The control box of a welding positioner stands beside the work, among spatter and grinding dust. Its chassis has a floor, a right wall, a front and a rear panel. This part closes the left side and the top.

- Closed box: 120 mm wide, 255 mm deep, 248 mm high.
- Six M4 screws. Left side: 15 and 240 mm behind the front, at heights 14 and 222 mm. Top: the same depths, 12 mm in from the right wall.
- A carrying handle bolts to the top's middle line with two M6 screws, 122 mm apart and centred 118 mm behind the front. The box weighs about 6 kg.
- An M4 earth stud is pressed into the top, 168 mm behind the front and 8 mm to the right of the middle line.
- A lamp at height 203 mm and a timer, its display at 56 mm, on the front must stay readable under workshop lights.
- A transformer and a drive inside, 140 W input in all, need air.
- 600 a year, and it comes off for service.

Two faces at right angles need only one fold, so the cover is a single L of 1.2 mm DC01. It lifts off once six screws are out; its earth lead is then unscrewed.

The top runs 25 mm beyond the front panel as a visor that shades the lamp from lights overhead and keeps falling spatter off the switches. It doesn't shade the timer: the display lies 190 mm lower, where the visor stops only light within about 5° of the vertical. The timer's red LED digits must be bright enough by themselves, as on any open panel. The side's front edge slopes out to meet it, which stiffens the overhang.

For air, the side has 18 louvres in two columns of nine, each 72 mm long and 5 mm deep. Their hoods open downward, so sparks and dust from above don't fall in. A turret punch forms them with the same set-up that cuts the holes. A dedicated die wouldn't pay at 600 a year.

The screw holes are 4.5 mm and the handle's 6.6 mm. A 4 mm hole takes the pressed earth stud, because the powder coat that protects the steel would otherwise insulate the cover from earth.

The model, in CadQuery:

```python
"""Box cover. The origin is the middle of the front panel's lower edge; x runs to the right, y to the rear, z up."""

import cadquery as cq

CLEAR = {3: 3.4, 4: 4.5, 5: 5.5, 6: 6.6, 8: 9, 10: 11, 12: 13.5}  # ISO 273 medium
BOX_W = 120
BOX_L = 255
BOX_H = 248
BOX_T = 1.2
VISOR = 25
COVER_SCREW_Y, COVER_SCREW_Z, COVER_SCREW_X = (15, BOX_L - 15), (14, 222), 48
LOUVRE, LOUVRE_Y, LOUVRE_Z, LOUVRE_PITCH, LOUVRE_ROWS = (72, 12, 5), (70, 180), 50, 18.5, 9
HANDLE_Y = 118
HANDLE_PITCH = 122
COVER_EARTH_AT = (8, 168)
EARTH_STUD = 4


def about(width, middle=0):
    return middle - width / 2, middle + width / 2


BOX_BEND = 2 * BOX_T  # outside radius
BOX_RIGHT, BOX_LEFT, BOX_TOP = BOX_W / 2, BOX_T - BOX_W / 2, BOX_H - BOX_T
SIDE_SCREWS = [(y, z) for y in COVER_SCREW_Y for z in COVER_SCREW_Z]
TOP_SCREWS = [(COVER_SCREW_X, y) for y in COVER_SCREW_Y]
HANDLE_SCREWS = [(0, y) for y in about(HANDLE_PITCH, HANDLE_Y)]
LOUVRES = [(y, LOUVRE_Z + k * LOUVRE_PITCH) for y in LOUVRE_Y for k in range(LOUVRE_ROWS)]


def louvre_hood():
    """A hood on z = 0, open to -y."""
    length, width, height = LOUVRE
    ends = (
        cq.Workplane("XZ")
        .polyline([(-length / 2, 0), (length / 2, 0), (length / 2 - height, height), (height - length / 2, height)])
        .close()
        .extrude(width, both=True)
    )
    return (
        cq.Workplane("YZ")
        .polyline([(-width / 2, 0), (width / 2, 0), (-width / 2, height)])
        .close()
        .extrude(length / 2, both=True)
        .intersect(ends)
    )


hood, t = louvre_hood().solids().val(), BOX_T
side = cq.Workplane(cq.Plane((-BOX_RIGHT, 0, 0), (0, -1, 0), (-1, 0, 0)))
top = cq.Workplane("XY", origin=(0, 0, BOX_H))

# the bent sheet, then the slanted front edge of its side
outline = (
    cq.Workplane("YZ")
    .polyline([(0, 0), (BOX_L, 0), (BOX_L, BOX_H), (-VISOR, BOX_H), (-VISOR, BOX_H - BOX_BEND)])
    .close()
    .extrude(BOX_W, both=True)
)
cover = (
    cq.Workplane("XZ", origin=(0, -VISOR, 0))
    .moveTo(BOX_LEFT, 0)
    .lineTo(-BOX_RIGHT, 0)
    .lineTo(-BOX_RIGHT, BOX_H - BOX_BEND)
    .tangentArcPoint((BOX_BEND, BOX_BEND), relative=True)
    .lineTo(BOX_RIGHT, BOX_H)
    .lineTo(BOX_RIGHT, BOX_TOP)
    .lineTo(BOX_BEND - BOX_RIGHT, BOX_TOP)
    .tangentArcPoint((-t, -t), relative=True)
    .close()
    .extrude(-(BOX_L + VISOR))
    .intersect(outline)
)

louvres = side.pushPoints([(-y, z) for y, z in LOUVRES]).eachpoint(lambda loc: hood.moved(loc), True)
cover = cover.union(louvres).cut(louvres.translate((t, 0, 0)))

cover = (
    cover.copyWorkplane(side)
    .pushPoints([(-y, z) for y, z in SIDE_SCREWS])
    .hole(CLEAR[4], t)
    .copyWorkplane(top)
    .pushPoints(TOP_SCREWS)
    .hole(CLEAR[4], t)
    .copyWorkplane(top)
    .pushPoints(HANDLE_SCREWS)
    .hole(CLEAR[6], t)
    .copyWorkplane(top)
    .pushPoints([COVER_EARTH_AT])
    .hole(EARTH_STUD, t)
)

result = cover
```
